This part covers a research robot's load deck. Origin: the deck plate's top face, above the axle's middle; x right, y forward, z up; mm.

- The plate, 320 x 431 and 9.5 thick, its rear corners cut off like the tray's, carries all payload. It has 10 mm holes under the computer's screws, for their heads, and a rear notch 112 wide, in to y -186, where the panel's connectors and the outlet's cables pass. Six M6 threads: (±132, -156), (±132, 0), (±132, 156). Payload spacers up to 17 in diameter must stand on the plate itself.
- Below lies a black tray, rim 333 x 444, rear corners cut off, underside at z -69. Hide its edge.
- Computer 110 x 110, 0.9 kg, at (0, -22): M3 threads on 88 x 88, screwed from below before this part is fitted.
- Mast flange, 30 in diameter, at (0, 196); M5 screws at (±34, 144), (±34, 200) clamp a trim plate over this part.
- Rear wall: connector panel 126 x 28, middle at z -40, M3 screws at x ±58, connectors within 106 x 23.
- Cable outlet 44 x 9 at (0, -196).
- 100 a year; bench knocks.

The plate takes the payload, so this can be a light skin: 3 mm ABS, vacuum formed. A hollow tool makes the outside the accurate face, which is the one people see and the panel sits on.

It lies flat on the plate and its walls drop to z -69, level with the tray's underside, so the tray's edge is hidden with 1.5 mm of air round it. That gives 342 x 453 mm outside, with the tray's cut rear corners repeated. The top edge is rounded to 6 mm.

Six 18 mm holes over the M6 threads let spacers pass to the metal, so a bolted load never squeezes the plastic. The mast's hole is 31.5 mm: the flange passes through and the mast does not lean on the cover. Four 3.4 mm holes take the computer's screws and four of 5.5 mm the trim plate's. The cable outlet, the 106 x 23 mm panel window and its two screw holes are routed after forming.

The part in build123d (millimetres):

```python
"""Deck cover.

The origin is on the floor, below the axle's middle; the deck plate's top face, the brief's z 0, is at z 316.88 here.
"""

import functools
import math
from build123d import *

def pairs(*spots):
    """Each (x, y), left and right."""
    return [(side * x, y) for x, y in spots for side in (-1, 1)]


def grid(centre, x, y):
    """Four places at the corners of x by y about a centre."""
    return [(centre[0] + i * x / 2, centre[1] + j * y / 2) for j in (-1, 1) for i in (-1, 1)]


TOP_T = 6.35
PLATE = 9.53
WALL = 3
CLEAR = {3: 3.4, 4: 4.5, 5: 5.5, 6: 6.6, 8: 9}
LEDGE_TOP = 87
POST_L = 107
TOP_Z = LEDGE_TOP + POST_L
TOP_FACE = TOP_Z + TOP_T
DECK_PLATE_Z = TOP_FACE + POST_L
DECK_TOP = DECK_PLATE_Z + PLATE + WALL
DECK_X, DECK_REAR, DECK_FRONT = 171, -222, 231
DECK_PLAN = ((145, DECK_REAR, 30), (DECK_X, -138, 80), (DECK_X, DECK_FRONT, 38))
DECK_Z, DECK_DRAFT, DECK_EDGE = 248, 2, 6
PLUGS = pairs((132, -156), (132, 0), (132, 156))
PLUG_HOLE = 18
SLOT_AT, SLOT_L, SLOT_W = (0, -196), 44, 9
PANEL_Z = 277
PANEL_WINDOW, PANEL_SCREWS = (106, 23, 4), pairs((58, 0))
COMPUTER_AT = (0, -22)
COMPUTER_HOLES = (88, 88)
MAST_Y = 196
FOOT_HOLES = pairs((34, 4), (34, -52))
FOOT_SCREWS = [(x, y + MAST_Y) for x, y in FOOT_HOLES]
STUB_WAY = 31.5
Z = Vector(0, 0, 1)


def plan(half, inset=0):
    """A symmetric outline with round corners."""
    corners = [*half, *[(-x, y, r) for x, y, r in reversed(half)]]
    with BuildSketch() as outline:
        Polygon(*[corner[:2] for corner in corners], align=None)
        for x, y, r in corners:
            fillet(outline.vertices().sort_by_distance((x, y, 0))[0], r)
        if inset:
            offset(amount=-inset)
    return outline.sketch


@functools.cache
def dome(half, foot, top, draft, edge, inset=0, below=0):
    """The drafted body of a cover, or with inset the room inside it; below runs it on past the trim line."""
    with BuildPart() as body:
        base = Plane.XY.offset(foot - below) * plan(half, inset - below * math.tan(math.radians(draft)))
        extrude(base, amount=top - inset - foot + below, dir=Z, taper=draft)
        fillet(body.faces().sort_by(Axis.Z)[-1].edges(), edge - inset)
    return body.part


def holes(spots, d, z=0):
    """Upright through holes in the piece that is being built."""
    with Locations(*[(x, y, z) for x, y in spots]):
        Hole(d / 2)


with BuildPart() as cover:
    add(dome(DECK_PLAN, DECK_Z, DECK_TOP, DECK_DRAFT, DECK_EDGE))
    add(dome(DECK_PLAN, DECK_Z, DECK_TOP, DECK_DRAFT, DECK_EDGE, WALL), mode=Mode.SUBTRACT)
    holes(PLUGS, PLUG_HOLE, DECK_TOP)
    holes(grid(COMPUTER_AT, *COMPUTER_HOLES), CLEAR[3], DECK_TOP)
    holes(FOOT_SCREWS, CLEAR[5], DECK_TOP)
    holes([(0, MAST_Y)], STUB_WAY, DECK_TOP)
    with BuildSketch(Plane.XY.offset(DECK_TOP)):
        with Locations(SLOT_AT):
            SlotOverall(SLOT_L, SLOT_W)
    extrude(amount=-2 * WALL, mode=Mode.SUBTRACT)
    with BuildSketch(Plane.XZ.offset(-DECK_REAR)):
        with Locations((0, PANEL_Z)):
            RectangleRounded(*PANEL_WINDOW)
            with Locations(*PANEL_SCREWS):
                Circle(CLEAR[3] / 2)
    extrude(amount=-3 * WALL, mode=Mode.SUBTRACT)

result = cover.part
```
